Two of these screws hold the column of a table tennis server on its base, and the player undoes them by hand to pack the machine. Each clamps a plastic ear 2.7 mm thick, with a 5.4 mm slot open at its outer edge. Measured down from the ear's top face, an M5 x 0.8 brass insert starts at 2.7 mm and ends at 12.2, with free depth below it. The nearest wall stands 14 mm from the screw's axis. When someone lifts the loaded machine by its column, the base's weight pries at the joint, and each screw takes up to about 80 N. Use is indoors, with sweaty hands; 40,000 are needed a year.

Fingers set the size here, since 80 N is little to an M5 thread. I turn the screw from free-cutting brass bar and plate it with nickel against sweat.

- The head is 10 mm across and 9 high, knurled for grip. It leaves 9 mm to the nearest wall.
- A neck of 8 x 3 mm lifts the head off the ear, so that fingertips get under it. Its end face bears on both sides of the 5.4 mm slot.
- The shank is 10 mm long. Less the ear, 7.3 mm enters the insert, and the tip stays 2.2 mm short of the insert's end, so the neck always seats first.
- A groove 1.6 mm wide under the neck lets the threading tool run out. It lies within the ear's thickness, so it costs no engagement.
- The tip is chamfered to find the insert.

The part in CadQuery (millimetres):

```python
"""Thumb screw."""

import cadquery as cq

KNURL_EASE = 0.6
THUMB = dict(d=10, head=9, neck_d=8, neck=3, thread=5, pitch=0.8, shank=10)


def thread_relief(thread, pitch):
    """The width of the groove at a thread's end, and the radius of its floor."""
    return 2 * pitch, thread / 2 - 0.7 * pitch


def knurled_screw(d, head, neck_d, neck, thread, pitch, shank):
    """The neck's end face lies on z = 0, and the thread points to -z."""
    (relief, core), ease = thread_relief(thread, pitch), KNURL_EASE
    profile = [
        (0, -shank),
        (core, -shank),
        (thread / 2, thread / 2 - core - shank),
        (thread / 2, -relief),
        (core, -relief),
        (core, 0),
        (neck_d / 2, 0),
        (neck_d / 2, neck),
        (d / 2 - ease, neck),
        (d / 2, neck + ease),
        (d / 2, neck + head),
        (0, neck + head),
    ]
    return (
        cq.Workplane("XZ")
        .polyline(profile)
        .close()
        .revolve(360, (0, 0, 0), (0, 1, 0))
        .faces(">Z")
        .edges()
        .chamfer(ease)
    )


result = knurled_screw(**THUMB)
```
